A 230 mm underwater vehicle needs a smooth, flooded nose, at most 260 mm long, that its 700 kHz obstacle sonar can look through; the sonar is 64 mm in diameter, with its face 196 mm ahead of the hull seam and 10 mm below the axis. From the same seam, the nose slides over a collar 223.4 mm in diameter and 32 mm long with M4 threads at 8 mm (±17, ±90 and ±150° from the top), lets two 7 mm handle sleeves through at 25 mm and holds two M5 handle screws at 81 mm (all at ±7°), each pulling 30 N. A 50 mm camera at 62 mm and a 38 mm lamp at 116 mm look straight down, an M10 x 1 fluorometer with a head 20 mm wide and 8 mm high sits under the top skin at 164 mm, and trapped air must escape at the top, through the 5 mm hole that the handle over it has at 42 mm; ten are needed a year.

Since the nose floods, sound and shape matter more than strength. ABS passes sound well: at 700 kHz its half wave is about 1.6 mm, so the tip is a dome of even 4.8 mm wall, three half waves. Ten a year would not pay for a mould, so I turn the nose from bar, mill out the depth that a boring bar cannot reach, and paint it.

The outline is four tangent arcs, 230 mm long. The bore fits the collar with 0.25 mm of play a side, leaving 3 mm of wall under the screws. Further forward it steps inward, which leaves enough plastic behind the fluorometer's seat for its thread. That seat is sunk 11 mm, so the head stays below the skin.

Camera and lamp look out through holes 2 mm wider than themselves. The rear handle holes clear the sleeves; the front pair takes heat-set M5 inserts. A 5 mm hole on top lets the air out.

The part in build123d (millimetres):

```python
"""Nose fairing. Flooded, and of plastic so that the obstacle sonar looks through it.
Stations count forward from the vehicle's middle, with the hull seam at 770; the finished part has the seam at x = 0 and its top toward +z."""

import math
from typing import NamedTuple
from build123d import *

R = 115
TAIL_SEAM = -578
NOSE_SEAM = 770
NOSE_ARCS = ((650, 10), (320, 24), (70, 84))  # radius, and the slope at which each ends; a shallow cap closes the tip
TAIL_ARC = 1000  # the tail's outline is one arc
COLLAR_R = 111.7
COLLAR_PLAY = 0.25
NOSE_BORE, NOSE_POCKETS = ((803, 109), (895, 97)), ((910, 91), (965, 66))  # station and radius
WINDOW_T, WINDOW_BLEND = 4.8, 12  # the tip is a dome of even wall, three half waves of the obstacle sonar's 700 kHz in ABS
NOSE_SCREW_X, NOSE_SCREW_ANGLES = 778, (17, 90, 150, -17, -90, -150)
FLUOROMETER_X, FLUOROMETER_SEAT = 934, 11
NOSE_VENT_X = 812
AIR_VENT_D = 5
CAMERA_X = 832
CAMERA_D = 50
LAMP_X = 886
LAMP_D = 38
HANDLE_SCREW_ANGLE = 7
SLEEVE_D = 7
SLEEVE_PLAY = 0.2
FORE_HANDLE_SCREWS = (762, 795, 851)  # the aft pair lies behind the seam, off this part
COARSE = {3: 0.5, 4: 0.7, 5: 0.8, 8: 1.25}
CLEARANCE = {3: 3.4, 4: 4.5, 5: 5.5}
COUNTERSINK = {3: 6.72, 4: 8.96, 5: 11.2}  # heads of ISO 10642
SIDES = (1, -1)
AFT = Rot(0, -90, 0)


def polar(r, angle):
    return r * math.cos(math.radians(angle)), r * math.sin(math.radians(angle))


def nose_arcs():
    """Centre, radius and last slope of each of the nose's tangent arcs."""
    x, r, slope, arcs = NOSE_SEAM, R, 0, []
    for radius, end in (*NOSE_ARCS, (None, 90)):
        radius = radius or r / polar(1, slope)[0]
        centre = x - polar(radius, slope)[1], r - polar(radius, slope)[0]
        x, r, slope = centre[0] + polar(radius, end)[1], centre[1] + polar(radius, end)[0], end
        arcs.append((centre, radius, end))
    return arcs


def skin(x):
    """The hull's radius at a station."""
    if x < TAIL_SEAM:
        return tail_line(x, 0)[1]
    for (centre_x, centre_r), radius, end in nose_arcs():
        if NOSE_SEAM < x < centre_x + polar(radius, end)[1]:
            return centre_r + math.sqrt(radius**2 - (x - centre_x) ** 2)
    return R


def radial(x, angle, r):
    """A place at that station, angle and radius; its z points outward."""
    return Pos(x, 0, 0) * Rot(angle, 0, 0) * Pos(0, 0, r)


def on_skin(x, angle, lift=0.0):
    """A place on the skin, or lifted off it; its z is square to the skin."""
    return radial(x, angle, skin(x)) * Rot(0, -math.degrees(math.atan((skin(x + 0.5) - skin(x - 0.5)))), 0) * Pos(0, 0, lift)


def tail_line(x, lift):
    """Station and radius of the tail's outline, offset by lift."""
    return x, R - TAIL_ARC + math.sqrt((TAIL_ARC + lift) ** 2 - (x - TAIL_SEAM) ** 2)


def nose_line(lift):
    """The nose's outline from the seam to the tip, offset by lift."""
    ends = [(x + polar(radius + lift, end)[1], round(r + polar(radius + lift, end)[0], 9), radius + lift) for (x, r), radius, end in nose_arcs()]
    return [(NOSE_SEAM, R + lift), *ends]


class Turned(NamedTuple):
    """Outside and bore as (along, radius) from end to end; a third number makes that stretch an arc.
    Grooves are (from, to, root radius); those in the bore have a fourth entry, the bore's radius."""

    outside: list
    inside: list = []
    grooves: list = []
    axis: str = "X"

    def shifted(self, origin):
        move = lambda line: [(p[0] - origin, *p[1:]) for p in line]
        return Turned(move(self.outside), move(self.inside), [(a - origin, b - origin, *r) for a, b, *r in self.grooves], self.axis)


def half_section(form):
    """The face that, revolved, gives a turned form."""
    inside = form.inside or [(form.outside[0][0], 0), (form.outside[-1][0], 0)]
    with BuildSketch() as sketch:
        with BuildLine():
            for a, b in zip(form.outside, form.outside[1:]):
                if len(b) > 2:
                    RadiusArc(a[:2], b[:2], b[2])
                else:
                    Line(a[:2], b[:2])
            Polyline(form.outside[-1][:2], *inside[::-1], form.outside[0][:2])
        make_face()
        for start, end, root, *bore in form.grooves:
            with Locations((start, root)):
                Rectangle(end - start, root - bore[0] + 0.5 if bore else 6, align=(Align.MIN, Align.MAX if bore else Align.MIN), mode=Mode.SUBTRACT)
    return (Plane.XY if form.axis == "X" else Plane.ZX).from_local_coords(sketch.sketch)


class Bore(NamedTuple):
    """A hole that goes in at a place, along its -z. depth runs to the end of the full diameter."""

    at: Location
    d: float
    depth: float
    thread: float = 0
    pitch: float = 0
    tapped: float = 0
    sink: float = 0
    reamed: bool = False
    flat: bool = False


def tapped_through(at, size, wall, pitch=None):
    pitch = pitch or COARSE[size]
    return Bore(at, size - pitch, wall + 4.5 * pitch, size, pitch, wall + 2.5 * pitch)


def clear(at, size, wall, sunk=None):
    return Bore(at, CLEARANCE[size], wall + 0.5, sink=0 if sunk is None else COUNTERSINK[size] + 2 * sunk)


def spot_face(at, d, rise):
    """A flat round seat at a place, cut from rise above it."""
    return Bore(at * Pos(0, 0, rise), d, rise, flat=True)


def moved(holes, origin):
    return [h._replace(at=Pos(-origin, 0, 0) * h.at) for h in holes]


def cutters(holes):
    """The room that each hole takes."""
    rooms = []
    for h in holes:
        r, mouth = h.d / 2, max(h.thread, h.d) / 2
        line = [(h.sink / 2 + 0.5, 0.5), (mouth, mouth - h.sink / 2)] if h.sink else [(mouth, 0.5)]
        line += [(mouth, -h.tapped), (r, -h.tapped)] if h.thread else []
        line += [(r, -h.depth), (0, -h.depth - (0 if h.flat else 0.6 * r)), (0, 0.5)]
        rooms.append(h.at * Solid.revolve(Face(Wire.make_polygon([(x, 0, z) for x, z in line])), 360, Axis.Z))
    return rooms


def turned(form, holes=()):
    """A piece that is turned, and then drilled."""
    with BuildPart() as part:
        revolve(half_section(form), Axis.X if form.axis == "X" else Axis.Z)
        if holes:
            add(cutters(holes), mode=Mode.SUBTRACT)
    return part.part


def handle_screws(stations):
    return [on_skin(x, side * HANDLE_SCREW_ANGLE) for x in stations for side in SIDES]


NOSE_SCREWS_AT = [on_skin(NOSE_SCREW_X, angle) for angle in NOSE_SCREW_ANGLES]
FLUOROMETER_AT = on_skin(FLUOROMETER_X, 0, -FLUOROMETER_SEAT)
NOSE = Turned(nose_line(0), [(NOSE_SEAM, COLLAR_R + COLLAR_PLAY + 0.5), (NOSE_SEAM + 0.5, COLLAR_R + COLLAR_PLAY), (NOSE_BORE[0][0], COLLAR_R + COLLAR_PLAY),
                             *NOSE_BORE, (NOSE_BORE[1][0], 0)]).shifted(NOSE_SEAM)
NOSE_ROOMS = moved([Bore(Pos(start, 0, 0) * AFT, 2 * r, end - start, flat=True)
                    for (start, _), (end, r) in zip((NOSE_BORE[1], *NOSE_POCKETS), NOSE_POCKETS)], NOSE_SEAM)
NOSE_PORTS = moved([
    *[Bore(radial(x, 180, R), d + 2, 32, flat=True) for x, d in ((CAMERA_X, CAMERA_D), (LAMP_X, LAMP_D))],  # camera and lamp look down
    spot_face(FLUOROMETER_AT, 21, FLUOROMETER_SEAT + 1), tapped_through(FLUOROMETER_AT, 10, 20, 1),
], NOSE_SEAM)
NOSE_HOLES = moved([*[clear(at, 4, 4) for at in NOSE_SCREWS_AT], *[Bore(at, SLEEVE_D + SLEEVE_PLAY, 4.5) for at in handle_screws(FORE_HANDLE_SCREWS[1:2])],
                    *[Bore(at, 6, 10) for at in handle_screws(FORE_HANDLE_SCREWS[2:])], Bore(on_skin(NOSE_VENT_X, 0), AIR_VENT_D, 8)], NOSE_SEAM)


def window_section():
    """Half of the room behind the sonar's window; x runs from the nose's seam."""
    start, r = NOSE_POCKETS[-1]
    with BuildSketch() as room:
        add(half_section(Turned(nose_line(-WINDOW_T), [(NOSE_SEAM, 0)]).shifted(NOSE_SEAM)))
        with Locations((start - NOSE_SEAM, 0)):
            Rectangle(R, r - 0.5, align=Align.MIN, mode=Mode.INTERSECT)
        fillet(room.vertices().group_by(Axis.Y)[-1].sort_by(Axis.X)[-1], WINDOW_BLEND)
    return room.sketch


with BuildPart() as part:
    add(turned(NOSE, NOSE_ROOMS + NOSE_PORTS + NOSE_HOLES))
    revolve(window_section(), Axis.X, mode=Mode.SUBTRACT)

result = part.part
```
